This is the lifting arm of a classroom robot, between its pivot and its claw. Distances run forward from the pivot's axis.

- Two gears swing the arm. Their inner faces are 25.4 mm apart, and each takes screws at 25.4 mm behind and 25.4 mm ahead of the pivot, 12.7 mm above it.
- Two side plates carry the claw. They lie on the arm's sides, also 25.4 mm apart, with through screws at 203.2 and 215.9 mm on the same line as the gear screws. A spacer between the sides has a 4.5 mm square pilot pointing up at 209.6 mm.
- All these screws are 8-32 UNC.
- If the claw jams, the arm carries a bending moment of 4.9 N m near the pivot.
- A two-wire lead runs along the arm and must be sheltered.
- Pupils mount parts on a 12.7 mm grid of 4.6 mm square holes, and may saw the arm shorter in steps of 63.5 mm. The edge-rounding drum takes 175 mm.
- 20,000 a year.

Both neighbours clamp on side faces 25.4 mm apart, and the lead wants shelter, so an open channel suits: a 25.4 mm web with two 13.7 mm flanges, in 1.17 mm DC01. A progressive die pierces it and makes the two bends, and zinc plating follows.

It is 254 mm long, twenty holes. The flange holes lie 7.5 mm below the top face. The first and fifth take the gear screws, and the last two take the side plates. The web has two rows of holes with a staggered row between them, and one of the staggered holes receives the spacer's pilot.

Diamond cuts every 63.5 mm mark where to saw. They weaken the section about as much as a row of holes does, and either way a modulus of about 80 mm³ is left. At 4.9 N m that gives 4,900 / 80 = 61 MPa, well below the steel's yield. The piece is too long for a 175 mm drum, so its edges need brushing.

CAD program (FreeCAD, mm):

```python
"""Arm channel, drawn upside down: z = 0 is the web's outer face, which is on top in the robot. y runs forward from the rear end, 31.75 mm behind the pivot's axis."""

import math

import FreeCAD as App
import Part
from FreeCAD import Vector

PITCH = 12.7
HALF = PITCH / 2
SHEET = 1.17
BEND_R = 0.6
BEND_ZONE = BEND_R + SHEET  # from a flange's outer face to where the flat begins
HOLE, HOLE_R = 4.6, 0.6  # square frame hole, clears an 8-32 UNC screw
MARK = 1.7  # half width of a cutting mark
MARK_EVERY = 5
CORNER = 1.5
FLANGE = 13.7
FLANGE_ROW = SHEET + HALF  # a flange's holes, from the web's outer face
ARM_HOLES = 20


def hole_row(count, start=0):
    return [start + HALF + k * PITCH for k in range(count)]


def hole_field(count, middle):
    """Two rows of frame holes beside middle, and the staggered row between them."""
    return [(middle + side * HALF, y) for side in (-1, 1) for y in hole_row(count)] + [(middle, y) for y in hole_row(count - 1, HALF)]


def mark_row(count):
    return [k * PITCH for k in range(MARK_EVERY, count - 1, MARK_EVERY)]


def punch(body, plane, holes, marks, reach=1.2 * SHEET):
    """Square holes and diamond cutting marks through the wall that lies on plane."""
    square = Part.makeBox(HOLE, HOLE, 2 * reach, Vector(-HOLE / 2, -HOLE / 2, -reach))
    square = square.makeFillet(HOLE_R, [e for e in square.Edges if abs(e.Length - 2 * reach) < 1e-6])
    corners = [(MARK, 0), (0, MARK), (-MARK, 0), (0, -MARK), (MARK, 0)]
    outline = Part.makePolygon([Vector(x, y, -reach) for x, y in corners])
    diamond = Part.Face(outline).extrude(Vector(0, 0, 2 * reach))
    punches = [square.translated(Vector(x, y, 0)) for x, y in holes]
    punches += [diamond.translated(Vector(x, y, 0)) for x, y in marks]
    return body.cut([p.transformed(plane.toMatrix()) for p in punches])


def wall_plane(x):
    """A flange that stands at x: its sketch has the height as x and the length as y."""
    return App.Placement(Vector(x, 0, 0), App.Rotation(Vector(0, 1, 0), -90))


def flange(place, length, height, corner=CORNER):
    """A flange bent up from a sheet on z = 0: its outer face is x = 0 of place, and it runs along y."""

    def point(x, z):
        return Vector(x, -length / 2, z)

    def bend_middle(radius):
        return point(-BEND_ZONE + radius * math.sqrt(0.5), BEND_ZONE - radius * math.sqrt(0.5))

    profile = Part.Wire([
        Part.Arc(point(-BEND_ZONE, 0), bend_middle(BEND_ZONE), point(0, BEND_ZONE)).toShape(),
        Part.LineSegment(point(0, BEND_ZONE), point(0, height)).toShape(),
        Part.LineSegment(point(0, height), point(-SHEET, height)).toShape(),
        Part.LineSegment(point(-SHEET, height), point(-SHEET, BEND_ZONE)).toShape(),
        Part.Arc(point(-SHEET, BEND_ZONE), bend_middle(BEND_R), point(-BEND_ZONE, SHEET)).toShape(),
        Part.LineSegment(point(-BEND_ZONE, SHEET), point(-BEND_ZONE, 0)).toShape(),
    ])
    leg = Part.Face(profile).extrude(Vector(0, length, 0))
    ends = [e for e in leg.Edges if abs(e.CenterOfMass.z - height) < 1e-6 and abs(e.Length - SHEET) < 1e-6]
    leg = leg.makeChamfer(corner, ends)
    return leg.transformed(place.toMatrix())


def bend_marks(x, rows):
    """Where the cutting marks cross the bend at x."""
    low = x - BEND_ZONE if x > 0 else x
    return [Part.makeBox(BEND_ZONE, 2 * MARK, BEND_ZONE, Vector(low, y - MARK, 0)) for y in rows]


count = ARM_HOLES

length, flat = count * PITCH, PITCH - BEND_ZONE
web = Part.makeBox(2 * flat, length, SHEET, Vector(-flat, 0, 0))
flanges = []
bends = []
for side in (1, -1):
    place = App.Placement(Vector(side * PITCH, length / 2, 0), App.Rotation(Vector(0, 0, 1), 90 - side * 90))
    flanges.append(flange(place, length, FLANGE))
    bends += bend_marks(side * PITCH, mark_row(count))
part = web.multiFuse(flanges).removeSplitter()
part = part.cut(bends)
for side in (1, -1):
    part = punch(part, wall_plane(side * PITCH), [(FLANGE_ROW, y) for y in hole_row(count)], [(z, y) for z in (BEND_ZONE, FLANGE) for y in mark_row(count)])
part = punch(part, App.Placement(), hole_field(count, 0), [(side * flat, y) for side in (1, -1) for y in mark_row(count)])

result = part.removeSplitter()
Part.show(result)
```
